This end fitting hangs a 10 kV line insulator from a ball on the crossarm. Measure from the mouth where the insulator's 16 mm glass-fibre rod enters; the rod ends 66 mm in. It takes 140 MPa of squeeze, with friction of at least 0.25. Rubber covers the first 48 mm, 39 mm across near the mouth and 30 mm from 23 mm on; leave it 3 mm thick.

The ball comes in sideways: shank 15.8 to 17.0 mm, head 31.8 to 33.3 across, 12.1 to 13.4 high, bearing radius 23. IEC 60120 wants a neck of 19.2 to 20.8, entry at least 17 high, chamber 25.5 high, both 34.5 wide.

A bought W clip, 7.9 mm wide and 29 over its curls, slides between ball and floor through a rear window, 16 ± 1 by 9.5 ± 0.8. Pull is 70 kN, outdoors to -60 °C. End within 125 mm. 20,000 a year.

The ball must enter sideways and then sit behind a narrower neck, a hollow that no forging die can form. I have it investment cast in 42CrMo4 round a soluble core, then tempered to 700 MPa yield, turned on the barrel, galvanized and bored.

The entry is 17.5 mm high and the chamber 26.5, so the seat lies 9 mm beyond the entry's roof. With the clip on the floor, 17.5 − 7.9 = 9.6 mm remains, too low for a 12.1 mm head. A 33.5 mm recess takes the curls and narrows into the window at 35°. The 55 mm head leaves 9.5 mm walls at the sides of the 36 mm chamber.

The 24 mm barrel is crimped by eight jaws from 7 to 62 mm. It holds 140 × 0.25 × π × 16 × 55 = 97 kN. In a smooth bore the friction of 0.25 is not sure, so I have the last boring cut fed 0.3 mm a turn with a tool nose of 0.4 mm radius. It leaves ridges 0.3² / (8 × 0.4) = 0.03 mm high that bite into the rod. The program states their size and, as with a thread, draws the bore plain. The rounded 28 mm lip stays uncrimped and keys the rubber. The fillets may reach yield at 70 kN, and cast 42CrMo4 can turn brittle in the cold, so a pull test at -60 °C must prove them.

CAD program (CadQuery, mm):

```python
"""Socket fitting."""

from math import cos, pi, radians, sin, sqrt, tan
import cadquery as cq

ROD_D = 16
BORE_D, DRILL_POINT, BORE_LEAD = 16.2, 140, 0.5  # before crimping
RIDGE_H, RIDGE_PITCH = 0.03, 0.3  # the last boring cut leaves ridges that bite into the rod; drawn plain
LIP_D, LIP_L, LIP_R, LIP_SLOPE_L = 28, 3.8, 2.5, 2  # rounded lip that lowers the field
BARREL_D, CRIMP_AF, CRIMP_JAWS = 24, 23, 8
SOCKET_CRIMP_TO = 62
CRIMP_FROM, CRIMP_FULL = 7, 9  # the lip stays uncrimped, and the bore narrows gently to the full bite
ROD_TAIL = 4  # the rod runs on past the jaws to the bottom of the bore
CRIMP_BITE = 0.2  # off the rod's diameter, for about 140 MPa; the barrel is drawn unstretched
SEAT_R = 23
HEAD_D, HEAD_FROM, HEAD_CONE, SOCKET_L = 55, 65.5, 1.5, 108
HEAD_TOP_R, HEAD_BASE_R, HEAD_ROOT_R = 10, 4, 4
FLOOR_AT, NECK_W, CHAMBER_D, ENTRY_H, CHAMBER_H = 75, 20.6, 36, 17.5, 26.5
FLOOR_R, SHOULDER_R, ENTRY_EDGE_R = 3, 3, 1.2
WINDOW_W, WINDOW_H, WINDOW_R, WINDOW_SILL = 16, 9.5, 0.8, 1.5  # for the clip's eye and legs
RECESS_W, RECESS_R = 33.5, 4  # takes the curls of the opened clip
JAMB_AT, JAMB_ANGLE = 24, 35  # the recess's back leads the clip's toes into the window
SOCKET_GRIP = SOCKET_CRIMP_TO + ROD_TAIL
WINDOW_AT = FLOOR_AT + WINDOW_SILL + WINDOW_H / 2


def rounded(section, r, *corners):
    """The section with the given corners rounded."""
    for corner in corners:
        section = section.reset().vertices(cq.NearestToPointSelector(corner)).fillet(r)
    return section.reset()


def socket_section():
    """Half section of the socket, with the lip at the barrel's mouth."""
    lip = [(LIP_D / 2, 0), (LIP_D / 2, LIP_L), (BARREL_D / 2, LIP_L + LIP_SLOPE_L)]
    root = (BARREL_D / 2, HEAD_FROM)
    base = (HEAD_D / 2, HEAD_FROM + HEAD_CONE)
    top = (HEAD_D / 2, SOCKET_L)
    section = cq.Sketch().polygon([(0, 0), *lip, root, base, top, (0, SOCKET_L), (0, 0)])
    section = rounded(section, LIP_R, *lip)
    section = rounded(section, HEAD_ROOT_R, root)
    section = rounded(section, HEAD_BASE_R, base)
    return rounded(section, HEAD_TOP_R, top)


def room_section(height):
    """Half section of the room for a ball and its shank, from the socket's floor."""
    def seat(x):
        return (x, height - SEAT_R + sqrt(SEAT_R**2 - x**2))

    shoulder, neck = seat(CHAMBER_D / 2), seat(NECK_W / 2)
    outline = (
        cq.Workplane("XY")
        .lineTo(CHAMBER_D / 2, 0)
        .lineTo(*shoulder)
        .threePointArc(seat((CHAMBER_D + NECK_W) / 4), neck)
        .lineTo(NECK_W / 2, SOCKET_L - FLOOR_AT)
        .lineTo(0, SOCKET_L - FLOOR_AT)
        .close()
    )
    section = rounded(cq.Sketch().face(outline.val()), SHOULDER_R, shoulder, neck)
    return rounded(section, FLOOR_R, (CHAMBER_D / 2, 0))


def clip_room():
    """The recess for the clip's curls, which narrows into the window."""
    back = JAMB_AT - (RECESS_W - WINDOW_W) / 2 * tan(radians(JAMB_ANGLE))
    plan = cq.Sketch().polygon([
        (0, 0), (RECESS_W / 2, 0), (RECESS_W / 2, back), (WINDOW_W / 2, JAMB_AT),
        (WINDOW_W / 2, HEAD_D), (0, HEAD_D), (0, 0),
    ])
    plan = rounded(plan, RECESS_R, (RECESS_W / 2, back))
    plan = rounded(plan, WINDOW_R, (WINDOW_W / 2, JAMB_AT))
    return (
        cq.Workplane("XY", origin=(0, 0, WINDOW_AT))
        .placeSketch(plan)
        .extrude(WINDOW_H / 2, both=True)
        .mirror("YZ", union=True)
        .edges("not |Z")
        .fillet(WINDOW_R)
    )


def socket_body():
    solid = cq.Workplane("XZ").placeSketch(socket_section()).revolve(360, (0, 0, 0), (0, 1, 0))
    upright = cq.Workplane("XZ", origin=(0, 0, FLOOR_AT))
    # side entry
    entry = upright.placeSketch(room_section(ENTRY_H)).extrude(HEAD_D).mirror("YZ", union=True)
    # chamber and seat
    chamber = upright.placeSketch(room_section(CHAMBER_H)).revolve(360, (0, 0, 0), (0, 1, 0))
    body = solid.cut(entry).cut(chamber).cut(clip_room())

    skin = solid.shells().val()
    skin_edges = cq.Compound.makeCompound(solid.edges().vals())

    def is_rim(edge):
        """Whether the edge is where an opening breaks through the skin."""
        middle = cq.Vertex.makeVertex(*edge.positionAt(0.5).toTuple())
        return middle.distance(skin) < 0.001 and middle.distance(skin_edges) > 0.001

    body = body.edges().filter(lambda e: e.positionAt(0.5).y < JAMB_AT and is_rim(e)).fillet(ENTRY_EDGE_R)
    return body.edges().filter(lambda e: e.positionAt(0.5).y > JAMB_AT and is_rim(e)).fillet(WINDOW_R)


def bore(grip):
    """The blind hole for the rod before crimping, with its lead-in and drill point."""
    r = BORE_D / 2
    return (
        cq.Workplane("XZ")
        .polyline([(0, 0), (r + BORE_LEAD, 0), (r, BORE_LEAD), (r, grip),
                   (0, grip + r / tan(radians(DRILL_POINT / 2)))])
        .close()
        .revolve(360, (0, 0, 0), (0, 1, 0))
    )


body = socket_body()
grip = SOCKET_GRIP

bite, jaws_to = (ROD_D - CRIMP_BITE) / 2, grip - ROD_TAIL
half_jaw = pi / CRIMP_JAWS
corner_r = CRIMP_AF / 2 / cos(half_jaw)
crimp = (
    cq.Workplane("XY", origin=(0, 0, CRIMP_FROM))
    .circle(LIP_D / 2)
    .polyline([(corner_r * cos(a), corner_r * sin(a))
               for a in ((2 * i + 1) * half_jaw for i in range(CRIMP_JAWS))])
    .close()
    .extrude(jaws_to - CRIMP_FROM)
)
squeeze = (
    cq.Workplane("XZ")
    .polyline([(BORE_D / 2, BORE_LEAD), (BORE_D / 2, grip), (bite, jaws_to), (bite, CRIMP_FULL)])
    .close()
    .revolve(360, (0, 0, 0), (0, 1, 0))
)

result = body.cut(bore(grip)).cut(crimp).union(squeeze)
```
